Four robot fingers swing sideways, each on a pin in two bearings. This piece holds the rear bearings and closes the top of the hand's back. x across, y to the back, z to the fingertips; mm.

- Pins along y at (x, z) = (±36, 104) and (±12.3, 106). Bearings 3 x 7 x 3, front faces at y = 16. The pins may reach y = 19.8. Gears turn in front, up to y = 15.5.
- Three columns, 4.4 thick, end at y = 17.8, at (±24.2, 102.5) and (0, 103.5), each with a hole for a 2 mm screw.
- A cover continues the back below z = 95.6, between y = 17.8 and 20. Two ears on it, 11 wide, lap this piece at x = ±24.2, from y = 20 to 22.2 and up to z = 108. The outer columns' screws pass through them too.
- A side rail is screwed on at x = 45.2, y = 16, z = 121, with a 2.9 mm screw.
- Load at each bearing, along z, when the fingertips are pushed: 19 N lasting, 56 N at stall, on all four together.
- It must come off for service. 20 a year.

At a stall of all fingers the bearings push with 4 x 56 = 224 N along the plate. Three 2 mm screws shouldn't take that in shear, so the columns' ends are keyed in collars 1.8 mm deep. The middle collar is round and centres the bridge. The outer two are slots, 0.8 longer across the hand. They stop it from turning, yet forgive the columns' spacing.

The plate is 2.2 mm thick, flush with the cover below, and notched in the middle of its upper edge. Each bearing sits in a boss 10.4 wide that runs from y = 16 to 20.8. A shoulder touches only the outer ring, and a closed floor 1 mm thick keeps the pin in. The pin is not fixed here, so once the cover, the middle column's screw and the rail's screw are out, the bridge lifts straight off. Between the bosses the plate's back is flat, for the cover's ears. A lug at one corner takes the rail's screw.

Laser-sintered PA12 gives collars, bosses and lug with the plate. The four seats are reamed, each into a printed undercut.

CAD program (CadQuery, mm):

```python
"""Knuckle bridge."""

import cadquery as cq

GAP = 0.4  # between printed faces that move
PLAY = 0.2  # between printed faces that sit together
TIGHT = 0.04  # finished seats of pins and bearings are this much under what is pressed into them; they are printed with stock, and reamed
RUN_OUT = 0.5
LEAD_IN = 0.3
CLEAR = {2: 2.3, 2.2: 2.5, 2.9: 3.2, 3: 3.4, 4: 4.5, 5: 5.5}  # clearance holes
PILOT = {2: 1.6, 2.2: 1.8, 2.9: 2.3}  # for thread-forming screws
FINGER_BEARING = (3, 7, 3)
PALM_BACK = 17.8
COVER_T = 2.2
KEEL_TOP = 109
BONES = ((-36, 104, -10), (-12.3, 106, 0), (12.3, 106, 0), (36, 104, 10))  # spread axis x, z, and the bone's slant
PLATE_END = 45.2
COLUMNS, COLUMN_D, COLUMN_SINK = ((-24.2, 102.5), (0, 103.5), (24.2, 102.5)), 4.4, 1.8  # their ends are keyed in the knuckle bridge
SEAT_BOSS_D = 10
BRIDGE_LOW = 96  # the back is in two: a bridge that carries the spread bearings, and below it a cover
COVER_TOP = 122
RAIL_SCREWS = ((-14.3, 101), (16, 121))
RAIL_LUG = 9.5
BACK_SEAT = 16


def front(x, y, z):
    """A workplane in x and z; a negative extrusion goes towards the back."""
    return cq.Workplane("XZ", origin=(x, y, z))


def bearing_seat(size, y, relief):
    """The cutter of a reamed seat for a bush or a ball bearing, with a shoulder that touches the outer ring only."""
    r = (size[1] - TIGHT) / 2
    r_run_out = (size[1] + PLAY) / 2
    r_relief = max(size[1] - 1.6, size[0] + 2 * LEAD_IN) / 2
    floor = y + size[2]
    profile = [
        (0, y),
        (r + LEAD_IN, y),
        (r, y + LEAD_IN),
        (r, floor - RUN_OUT),
        (r_run_out, floor - RUN_OUT),
        (r_run_out, floor),
        (r_relief, floor),
        (r_relief, floor + relief),
        (0, floor + relief),
    ]
    return cq.Workplane("XY").polyline(profile).close().revolve(360, (0, 0, 0), (0, 1, 0))


def palm_back():
    """The plate behind the palm, from the foot of the bridge up."""
    # corners (x, z), or (x, z, radius) where they are rounded
    edge = [(PLATE_END, BRIDGE_LOW), (PLATE_END, COVER_TOP + 3, 2), (38, COVER_TOP + 3, 2), (36, COVER_TOP - 1),
            (4, COVER_TOP + 1, 2), (0, KEEL_TOP + 2, 1), (-4, COVER_TOP + 1, 2), (-44, COVER_TOP - 2, 6), (-42.5, BRIDGE_LOW)]
    plate = front(0, PALM_BACK, 0).polyline([c[:2] for c in edge]).close().extrude(-COVER_T)
    for x, z, radius in (c for c in edge if len(c) == 3):
        corner = cq.selectors.NearestToPointSelector((x, PALM_BACK + COVER_T / 2, z))
        plate = plate.edges("|Y").edges(corner).fillet(radius)
    return plate


outer = PALM_BACK + COVER_T
bridge = palm_back()

bearing = bearing_seat(FINGER_BEARING, BACK_SEAT, 0.8)
for x, z, _ in BONES:
    seat_boss = front(x, BACK_SEAT, z).circle((SEAT_BOSS_D + GAP) / 2).extrude(-(outer + 0.8 - BACK_SEAT))
    bridge = bridge.union(seat_boss).cut(bearing.translate((x, 0, z)))

for x, z in COLUMNS:
    slot = 0.8 if x else 0  # the middle column centres the bridge, the outer ones clock it
    key = []
    for width in (COLUMN_D + 2.2, COLUMN_D + PLAY):
        sketch = front(x, PALM_BACK, z)
        sketch = sketch.slot2D(width + slot, width) if slot else sketch.circle(width / 2)
        key.append(sketch.extrude(COLUMN_SINK))
    screw = front(x, PALM_BACK, z).circle(CLEAR[2] / 2).extrude(-COVER_T)
    bridge = bridge.union(key[0]).cut(key[1]).cut(screw)

y, z = RAIL_SCREWS[1]
lug = cq.Workplane("XY", origin=(PLATE_END - RAIL_LUG, y - 3.3, z - 3.3)).box(
    RAIL_LUG, PALM_BACK - (y - 3.3), 6.6, centered=False
)
pilot = cq.Workplane("YZ", origin=(PLATE_END, y, z)).circle(PILOT[2.9] / 2).extrude(-RAIL_LUG)
bridge = bridge.union(lug).cut(pilot)

result = bridge
```
